A linear axis is driven by an AT10 belt 30 mm wide, which this pulley must move 230 mm a turn with 30 Nm at most and at up to 1,304 rpm. It sits on a steel shaft with a ground seat of 53.04 mm and a key 8 mm wide and 25 long, which stands 3 mm out of the seat, and guide collars close it in on both sides, 16 mm from its middle. The air is dry, the parts may warm to 50 °C, and 1,000 axes are built a year with one such pulley each.

230 mm a turn at 10 mm pitch is 23 teeth. Toothed bar with that profile is sold in aluminium, so the pulley is sawn from 6061-T6 bar, faced to 32 mm, bored, broached and anodised. No teeth have to be cut. The width leaves the belt 1 mm on each side.

The bore is 53 mm, a press fit of 0.04 mm at nominal size. Aluminium grows more than steel: at 50 °C about 0.02 mm of that is gone. So the key carries the torque. 30 Nm / 26.5 mm = 1,130 N on 3 x 17 mm of key flank gives 22 MPa.

The keyway lies under a tooth, where the ring is thickest, and still leaves 3.3 mm to the floors of the gaps beside it. Groove tips are rounded 1.2 mm for the belt's sake.

The model, in CadQuery:

```python
"""Drive pulley."""

from math import hypot, radians, tan
import cadquery as cq

TEETH = 23
TOOTH_FLANK = 25
PULLEY_D = 71.4
PULLEY_W = 32
GAP_W, GAP_DEPTH, GAP_ROOT_R, GAP_TIP_R = 5.2, 2.35, 0.5, 1.2  # AT10 groove with little play: the belt's teeth bed on its floor
SHAFT_BORE = 28
KEY_W = 8
KEYWAY_TO = 17.3
PULLEY_BORE = 53


def symmetric(half):
    """The points of a half outline and of its mirror image about the upright axis."""
    return [*half, *[(-u, v) for u, v in reversed(half)]]


def from_axis(edge):
    """The distance of an upright edge from the pulley's axis."""
    return hypot(edge.Center().x, edge.Center().y)


def toothed_bar():
    """Stock toothed bar AT10, with a tooth on +x."""
    floor, depth = PULLEY_D / 2 - GAP_DEPTH, GAP_DEPTH + 1
    gap = (
        cq.Workplane("XY", origin=(0, 0, -PULLEY_W / 2))
        .polyline(symmetric([(GAP_W / 2, floor), (GAP_W / 2 + depth * tan(radians(TOOTH_FLANK)), floor + depth)]))
        .close()
        .extrude(PULLEY_W)
        .val()
    )
    gaps = cq.Workplane("XY").polarArray(0, 90, 360, TEETH).eachpoint(lambda loc: gap.moved(loc))
    # The round bar's seam lies on -x, where a gap removes it
    return (
        cq.Workplane(cq.Plane((0, 0, -PULLEY_W / 2), (-1, 0, 0), (0, 0, 1)))
        .circle(PULLEY_D / 2)
        .extrude(PULLEY_W)
        .cut(gaps)
        .edges("|Z")
        .filter(lambda edge: from_axis(edge) > PULLEY_D / 2 - 0.01)
        .fillet(GAP_TIP_R)
        .edges("|Z")
        .filter(lambda edge: from_axis(edge) < PULLEY_D / 2 - GAP_DEPTH / 2)
        .fillet(GAP_ROOT_R)
    )


def toothed_ring(bore):
    return (
        toothed_bar()
        .faces(">Z")
        .workplane(origin=(0, 0, 0))
        .hole(bore)
        .edges("%CIRCLE")
        .filter(lambda edge: edge.IsClosed())
        .chamfer(0.5)
    )


PULLEY_KEYWAY_TO = PULLEY_BORE / 2 + KEYWAY_TO - SHAFT_BORE / 2

keyway = cq.Workplane("XY").box(PULLEY_KEYWAY_TO, KEY_W, PULLEY_W, centered=(False, True, True))

result = toothed_ring(PULLEY_BORE).cut(keyway)
```
